- One half of the split body of a DN150 knife gate valve for pulp and slurry. Two of the same piece close face to face; 3,000 a year.
- Datums: pipe axis and joint face.
- Pipe flange: 30 mm from the joint, 285 mm outside, eight M20 on 240 mm, 22.5° off vertical. Bore 150.
- Blade: 9 × 164 mm, end 75.8 below the axis with 68 mm corners; lifts 152 mm out of the top.
- Rubber seat: foot 2.5 to 7 mm outside the blade's edge, 7.8 deep per half before squeezing. Gland block 185 × 12, centred 140 up, 10 deep. Packing is pumped in behind it.
- Two scrapers, 163.6 × 6, at 128.8 and 151.2 up.
- PTFE liner, 3 mm thick, beside the blade round the bore.
- Actuator plate: 42 mm from the joint, M10 at ±37.5, 162 up.
- Loads: 10 bar, 15 on test; 9.3 kN actuator thrust, shared by two plates.

Wet stock calls for 316. The outline is irregular and a solid block would be mostly chips, so at 3,000 a year I investment cast it and machine only the working faces. The pockets for seat, gland, scrapers and liner open onto the joint face, where one cutter direction reaches them.

The seat groove is 7 mm deep and the gland pocket 9, so closing the joint squeezes the rubber by about 10%. A shoulder 2 mm outside the blade's edge locks the seat's foot in. The liner's pocket is closed all round, with a 1.5 mm lip towards the bore, because PTFE creeps.

The upper flange holes would run into the blade, so they are blind, threaded 15 mm deep. Their 19 mm depth leaves 4.8 mm of metal over the blade's channel, so the bottoms must be milled flat, as drawn: the point of an ordinary 118° drill would go 5.3 mm deeper and break through. The lower ones go through at 22 mm. At the sides the waist is 187 mm wide, which lets the other four flange bolts pass outside.

The actuator's pad starts 149 mm above the axis, clear of the flange's 142.5 mm rim. It is cored between its bolts to save metal. Seven M8 holes and two dowel holes join the halves.

CAD program (CadQuery, mm):

```python
"""Body half."""

from math import cos, radians, sin
import cadquery as cq

BORE, FACE_D, FACE_Z = 150, 190, 30
FLANGE_PCD, FLANGE_ANGLE, FLANGE_CLEAR = 240, 22.5, 22
FLANGE_TAP = (20, 2.5, 15, 19)
BODY_TOP, BODY_W, CORNER_R = 174, 214, 5
RIM_R, RIM_Z = 101, 12
WAIST_W, WAIST_Y, SHOULDER_Y = 187, 66, 81
SKIRT_R, SKIRT_ANGLE = 127, 29
CHEST_W, CHEST_Y, CHEST_Z, CHEST_R = 160, 126, 17, 15
LUG_ROOT_W, LUG_TIP_W, LUG_Z = 45, 34, 29
UPPER_LUG, LOWER_LUG = (140, 5), (136, 2)  # reach, corner radius
PAD_W, PAD_Y, PAD_Z = 108, 149, 42
PAD_POCKET = (52, 15, 24)  # cored behind the yoke plate
CAST_FILLET, CAST_EDGE = 3, 1.5
BOLT_X, TOP_BOLT_Y, SIDE_BOLT_Y, SKIRT_BOLT_R, SKIRT_BOLT_ANGLE, BOLT_CLEAR = 96, 161, 99, 116, 55, 9
NIPPLE_X, NIPPLE_TAP = 86, (6, 1)
CHANNEL_OUT, CHANNEL_Z = 1, 5.2
SHOULDER_OUT, GROOVE_OUT, GROOVE_Z = 2, 7, 7  # the seat's foot lies against the groove's back, locked behind the shoulder
EDGE_SQUEEZE = 0.8
SEAL_Y, SEAL_L, SEAL_H, POCKET_Z, POCKET_R = 140, 185, 12, 9, 3.2
SCRAPER_W = 6
SCRAPER_PLAY = 0.2
SCRAPER_WALL = 2
GUIDE_T = 3
GUIDE_FLOAT = 0.15
GUIDE_LIP = 1.5
GUIDE_R, GUIDE_BAR, GUIDE_TOP, GUIDE_GAP, GUIDE_CORNER = 92, (58, 72), 120, 36, 2.6  # they end GUIDE_GAP degrees short of the bottom
GUIDE_UPPER, GUIDE_LOWER, GUIDE_TAP = (84, 60), (80.3, 120), (2.5, 0.45, 5, 7)  # radius and angle of the screws
DOWEL_X = 100
DOWEL_D = 6
DOWEL_DEPTH = 9
GATE_T = 9
GATE_W = 164
GATE_END_R = 68
LOWER_BOLT = (37.5, 162)
YOKE_TAP = (10, 1.5, 22, 27)  # depths
UP = (True, True, False)
SIDES = (1, -1)


def around(radius, angle):
    """The point at an angle from straight up."""
    return radius * sin(radians(angle)), radius * cos(radians(angle))


def pair(x, y):
    return [(x, y), (-x, y)]


UPPER_HOLES = pair(*around(FLANGE_PCD / 2, FLANGE_ANGLE))
LOWER_HOLES = pair(*around(FLANGE_PCD / 2, 180 - FLANGE_ANGLE))
CHEST_BOLTS = pair(BOLT_X, TOP_BOLT_Y)
RIM_BOLTS = pair(BOLT_X, SIDE_BOLT_Y) + [around(SKIRT_BOLT_R, 180 + k * SKIRT_BOLT_ANGLE) for k in (-1, 0, 1)]
NIPPLES, DOWELS = pair(NIPPLE_X, SEAL_Y), pair(DOWEL_X, SEAL_Y)
SCRAPERS = [(0, SEAL_Y + s * (SEAL_H / 2 + SCRAPER_WALL + SCRAPER_PLAY + SCRAPER_W / 2)) for s in SIDES]
GUIDE_Z = GATE_T / 2 + GUIDE_FLOAT + GUIDE_T
GUIDE_HOLES = pair(*around(*GUIDE_UPPER)) + pair(*around(*GUIDE_LOWER))
POCKET_FLOOR = cq.Plane(origin=(0, 0, GUIDE_Z), xDir=(-1, 0, 0), normal=(0, 0, -1))
GATE_TIP = BORE / 2 + EDGE_SQUEEZE


def tapped(part, plane, points, d, pitch, thread_depth, drill_depth):
    return (
        part.copyWorkplane(cq.Workplane(plane))
        .pushPoints(points)
        .cboreHole(d - pitch, d, thread_depth, drill_depth)
    )


def u_shape(out, top, depth):
    """The shut gate's outline up to a height, grown by out."""
    shape = (
        cq.Sketch()
        .polygon(outline([(GATE_W / 2 + out, -GATE_TIP - out), (GATE_W / 2 + out, top)]))
        .vertices("<Y")
        .fillet(GATE_END_R + out)
    )
    return cq.Workplane().placeSketch(shape).extrude(depth)


def outline(side):
    """A closed polygon's points from its right half, given from the bottom up."""
    return [*side, *[(-x, y) for x, y in reversed(side)], side[0]]


def slab(shape, height):
    """A cast plate with its upper edge rounded."""
    return cq.Workplane().placeSketch(shape).extrude(height).edges(">Z").fillet(CAST_EDGE)


def blended(floor, height, *bosses):
    """Bosses with a fillet where they rise from a cast plate."""
    border = floor.reset().wires().val().offset2D(-2, "intersection")[0]
    floor.reset()

    def is_foot(edge):
        middle = edge.positionAt(0.5)
        return abs(middle.z - height) < 0.01 and border.distance(cq.Vertex.makeVertex(middle.x, middle.y, 0)) > 0.01

    return (
        cq.Workplane()
        .add(border)
        .toPending()
        .extrude(height)
        .union(cq.Workplane().newObject([boss.val() for boss in bosses]))
        .edges()
        .filter(is_foot)
        .fillet(CAST_FILLET)
    )


def lugs(turn, reach, corner):
    shape = (
        cq.Sketch()
        .polygon(outline([(LUG_ROOT_W / 2, FACE_D / 2 - 7), (LUG_TIP_W / 2, reach)]))
        .vertices(">Y")
        .fillet(corner)
        .reset()
    )
    return [
        slab(shape.moved(cq.Location(cq.Vector(0, 0, 0), cq.Vector(0, 0, 1), turn + s * FLANGE_ANGLE)), LUG_Z)
        for s in SIDES
    ]


def body_casting():
    """The outside of a body half: bolting rim, chest, pipe face, flange lugs and the pad for the yoke."""
    rim = (
        cq.Sketch()
        .circle(SKIRT_R)
        .polygon(
            [(0, 0), around(2 * SKIRT_R, -90 - SKIRT_ANGLE), (0, -2 * SKIRT_R), around(2 * SKIRT_R, 90 + SKIRT_ANGLE), (0, 0)],
            mode="i",
        )
        .circle(RIM_R)
        .polygon(outline([(WAIST_W / 2, 0), (WAIST_W / 2, WAIST_Y), (BODY_W / 2, SHOULDER_Y), (BODY_W / 2, BODY_TOP)]))
        .clean()
        .vertices()
        .filter(lambda v: abs(v.X) > 1 and abs(v.Y) > 1)
        .fillet(CORNER_R)
        .reset()
    )
    chest = (
        cq.Sketch()
        .polygon(outline([(CHEST_W / 2, 0), (CHEST_W / 2, CHEST_Y), (BODY_W / 2, CHEST_Y), (BODY_W / 2, BODY_TOP)]))
        .vertices()
        .filter(lambda v: abs(v.X) < BODY_W / 2 - 1 and v.Y > 1)
        .fillet(CHEST_R)
        .reset()
        .vertices(">Y")
        .fillet(CORNER_R)
        .reset()
    )
    ring = cq.Workplane().cylinder(FACE_Z, FACE_D / 2, centered=UP)
    pad_middle = (PAD_Y + BODY_TOP) / 2
    pocket = (
        cq.Workplane(origin=(0, pad_middle, PAD_Z))
        .slot2D(*PAD_POCKET[:2])
        .extrude(-PAD_POCKET[2])
        .edges("<Z")
        .fillet(CAST_FILLET)
    )
    pad = (
        cq.Workplane(origin=(0, pad_middle, 0))
        .box(PAD_W, BODY_TOP - PAD_Y, PAD_Z, centered=UP)
        .edges("|Z and <Y")
        .fillet(CAST_FILLET)
        .cut(pocket)
    )
    return (
        slab(rim, RIM_Z)
        .union(blended(rim, RIM_Z, slab(chest, CHEST_Z)))
        .union(blended(rim, RIM_Z, ring, *lugs(180, *LOWER_LUG)))
        .union(blended(chest, CHEST_Z, ring, pad, *lugs(0, *UPPER_LUG)))
    )


def chest_pockets():
    """One for the chest seal, and one each side of it for a scraper."""
    seal = (
        cq.Workplane(origin=(0, SEAL_Y, 0))
        .rect(SEAL_L, SEAL_H)
        .extrude(POCKET_Z)
        .edges("|Z")
        .fillet(POCKET_R)
    )
    scrapers = cq.Workplane().pushPoints(SCRAPERS).slot2D(GATE_W, SCRAPER_W + 2 * SCRAPER_PLAY).extrude(POCKET_Z)
    return seal.union(scrapers)


def guide_pocket():
    """A horseshoe round the bore, and a bar up each side of the chest."""
    bars = (
        cq.Workplane()
        .pushPoints(pair(sum(GUIDE_BAR) / 2, GUIDE_TOP / 2))
        .rect(GUIDE_BAR[1] - GUIDE_BAR[0], GUIDE_TOP)
        .extrude(GUIDE_Z)
    )
    gap = (
        cq.Workplane()
        .polyline([(0, 0), around(BORE, 180 + GUIDE_GAP), around(BORE, 180 - GUIDE_GAP)])
        .close()
        .extrude(GUIDE_Z)
    )
    return (
        cq.Workplane()
        .circle(GUIDE_R)
        .extrude(GUIDE_Z)
        .intersect(u_shape(0, GUIDE_TOP, GUIDE_Z))
        .union(bars)
        .cut(cq.Workplane().circle(BORE / 2 + GUIDE_LIP).extrude(GUIDE_Z))
        .cut(gap)
        .edges("|Z")
        .filter(lambda e: abs(e.Center().y) > 10)  # not where the sides run into the round end
        .fillet(GUIDE_CORNER)
    )


body = (
    body_casting()
    .copyWorkplane(cq.Workplane(origin=(0, 0, PAD_Z)))
    .hole(BORE)
    .cut(u_shape(CHANNEL_OUT, BODY_TOP, CHANNEL_Z).union(u_shape(GROOVE_OUT, SEAL_Y, CHANNEL_Z)))
    .cut(u_shape(GROOVE_OUT, SEAL_Y, GROOVE_Z).cut(u_shape(SHOULDER_OUT, SEAL_Y, GROOVE_Z)))
    .cut(chest_pockets())
    .cut(guide_pocket())
    .cut(cq.Workplane().pushPoints(DOWELS).circle(DOWEL_D / 2).extrude(DOWEL_DEPTH))
    .pushPoints(CHEST_BOLTS + RIM_BOLTS)
    .hole(BOLT_CLEAR)
    .pushPoints(LOWER_HOLES)
    .hole(FLANGE_CLEAR)
    .pushPoints(NIPPLES)
    .hole(NIPPLE_TAP[0])
)
body = tapped(body, POCKET_FLOOR, GUIDE_HOLES, *GUIDE_TAP)
body = tapped(body, cq.Plane(origin=(0, 0, LUG_Z)), UPPER_HOLES, *FLANGE_TAP)
body = tapped(body, cq.Plane(origin=(0, 0, PAD_Z)), pair(*LOWER_BOLT), *YOKE_TAP)

result = body
```
